A strap holds the battery down inside a prosthetic forearm, and something soft must take up the space between them.

- The gap between strap and battery is 1.4 mm.
- The strap is 8 mm wide. Its flat inner side reaches about 16 mm to each side of the middle.
- Two pads share that length, centred 8 mm either side of the middle, and must not touch each other.
- The battery weighs 62 g, is a soft lithium pack, and must neither rattle nor be dented.
- The pads stay on the strap when the battery is changed.
- 100 a year.

A rigid strap right on a soft pack would either rattle or dent it, so the pad has to be thicker than its gap and give way. I use foam sheet 2 mm thick. In a gap of 1.4 mm it is squeezed by 0.6 mm, or 30%, which keeps it pressing if the pack or the printed strap is a few tenths off size.

Each pad is 8 by 14 mm: the full width of the strap, and short enough to leave 2 mm between the pair. The corners have a 1 mm radius, so they are less likely to lift once the pad is glued on. It is laser-cut from the sheet, which needs no tool for a hundred small pieces a year.

The part in FreeCAD (millimetres):

```python
"""Foam pad."""

import FreeCAD as App
import Part
from FreeCAD import Vector

FOAM = 2

pad = Part.makeBox(8, 14, FOAM, Vector(-4, -7, 0))
corners = [e for e in pad.Edges if e.BoundBox.ZLength > FOAM / 2]

result = pad.makeFillet(1, corners)
Part.show(result)
```
